A drone's compass sits in a small round housing at the top of a mast. Your part closes it. The housing is 13 mm outside, with a 10 mm bore open at the top and 10.5 mm deep. The compass board lies at the bottom of it. One side of the housing has a slot 2.4 mm wide, running down 8.2 mm from the top edge. The compass lead, 1.6 mm thick, is laid into it from above and leaves about 7 mm below that edge. It must not climb out again.

Nothing magnetic may come near the compass. The mast shakes in flight and the craft lives outdoors, though not in rain. It is closed once, at assembly. 100 a year.

Anything steel would upset the compass, which rules out steel screws and spring clips. A glued plastic cap is enough, as it is never opened. For 100 a year it is powder-printed in PA12.

It is a disc 17 mm across and 2 mm thick with a spigot below. The spigot is 9.6 mm across, so 0.2 mm all round is left for glue and printing tolerance in the 10 mm bore. It reaches 3 mm down. That closes the top of the slot from inside and stays clear of the lead, which leaves about 7 mm down.

The disc overhangs the housing by 2 mm all round, which shelters the open slot from what falls on it and gives fingers an edge during gluing. The disc's top edge and the spigot's lower edge have 0.5 mm chamfers; the lower one guides the cap into the bore.

The part in CadQuery (millimetres):

```python
"""Compass cap."""

import cadquery as cq

BOND = 0.2  # room for epoxy: on the diameter of a drilled seat, on each side of a printed one
COMPASS_ROOM = 10
COMPASS_CAP_D = 17
COMPASS_CAP_T = 2

cap = (
    cq.Workplane("XY")
    .circle(COMPASS_CAP_D / 2)
    .extrude(COMPASS_CAP_T)
    .faces("<Z")
    .workplane()
    .circle(COMPASS_ROOM / 2 - BOND)
    .extrude(3)
    .faces("<Z or >Z")
    .edges()
    .chamfer(0.5)
)

result = cap
```
